Please design the shaft that times one head of a terminal-inserting machine. All positions are in mm from the deck's front edge.

- A coupling with a 20 mm bore and a 6 mm keyway ends at 196. The gearbox shaft inside it ends at 170.
- Four 6204 bearings (20 × 47 × 14) start at 266, 430, 592 and 678.
- Keyed cams sit at 213–235, 282–312, 476–498 and 637–659. Half of the heads have no cam at 213.
- A sensor disc is held by a set screw between 200 and 210.
- Plain collars end at 430 and 706.

All keys are 6 × 6 × 18 and lie in line. The bearings and cams are slid on from the ends. Peak torque is 18 N m at up to 600 rpm. The worst cam load is 620 N at 230, outside the first bearing. We need 48 a year.

The bearings set the diameter at 20 mm, so the first check is the overhung cam. It gives 620 N × 43 mm = 27 N m at the first bearing, or 34 N/mm² in a 20 mm section, which is low for shaft steel.

The harder matter is assembly, since rings must pass over long lengths to reach their seats. I turn and grind the shaft to 19.98 mm and leave only four seats, each 14 mm long, at 20.01 mm. Rings and cams then slide freely between the seats and have to be pressed only over these short lengths. Chamfers of 0.5 mm start them at the ends.

Five keyways, 3.5 mm deep, are milled along one line in one setting. Heads without the first cam leave its keyway empty, so one shaft serves both kinds. A flat 0.5 mm deep at 200–210 keeps the sensor disc's screw from slipping. The shaft runs from 176 to 708, clear of the gearbox shaft and just past the last collar.

The model, in CadQuery:

```python
"""Camshaft."""

import cadquery as cq

TIGHT, LEAD_IN = 0.01, 0.5  # bearing seats: k6 on a shaft, M7 in a bore
FLAT = 0.5  # depth of the flat under a set screw
CAM_BEARING_W = 14
SHAFT_D = 20
SHAFT_Y0 = 176
SHAFT_Y1 = 708
SHAFT_RELIEF = 0.02  # between the bearing seats the shaft is ground under size, so that rings and cams slide to their places
CAM_COUPLING, CAM_COUPLING_Y = (40, 46), 150
COUPLING_SCREW = 9
KEY_W = 6
KEY_L = 18
KEY_SEAT = 6.5
BARREL_W = 30
BARREL_Y = 312
CAM_W = 12
RAM_YS = (236, 499, 660)
CAM_YS = [y - 1 - CAM_W for y in RAM_YS]
KEY_YS = [BARREL_Y - BARREL_W + KEY_L / 2, *CAM_YS, CAM_COUPLING_Y + CAM_COUPLING[1] - COUPLING_SCREW]
HOME_DISC = [(84, 2), (34, 10)]
HOME_Y = 198
FRONT_LEG_Y1 = 280
REAR_LEG_Y0 = 430
BOX_Y0, BOX_Y1 = 592, 692
SEAT_YS = (FRONT_LEG_Y1 - CAM_BEARING_W, REAR_LEG_Y0, BOX_Y0, BOX_Y1 - CAM_BEARING_W)  # front faces of the camshaft's bearings

piece = (
    cq.Workplane("XZ", origin=(0, SHAFT_Y0, 0))
    .circle((SHAFT_D - SHAFT_RELIEF) / 2)
    .extrude(-(SHAFT_Y1 - SHAFT_Y0))
    .faces("<Y or >Y")
    .chamfer(LEAD_IN)
)

for y in SEAT_YS:
    seat = cq.Workplane("XZ", origin=(0, y, 0)).circle((SHAFT_D + TIGHT) / 2).extrude(-CAM_BEARING_W)
    piece = piece.union(seat)

flat = cq.Workplane("XY", origin=(0, HOME_Y + HOME_DISC[0][1], SHAFT_D / 2 - FLAT)).box(
    SHAFT_D, HOME_DISC[1][1], SHAFT_D / 2 + FLAT, centered=(True, False, False)
)
piece = piece.cut(flat)

key_width = KEY_W - 2 * TIGHT  # P9
keyways = (
    cq.Workplane("XY", origin=(0, 0, KEY_SEAT))
    .pushPoints([(0, y) for y in KEY_YS])
    .slot2D(KEY_L - KEY_W + key_width, key_width, 90)
    .extrude(SHAFT_D - KEY_SEAT)
)
piece = piece.cut(keyways)

result = piece
```
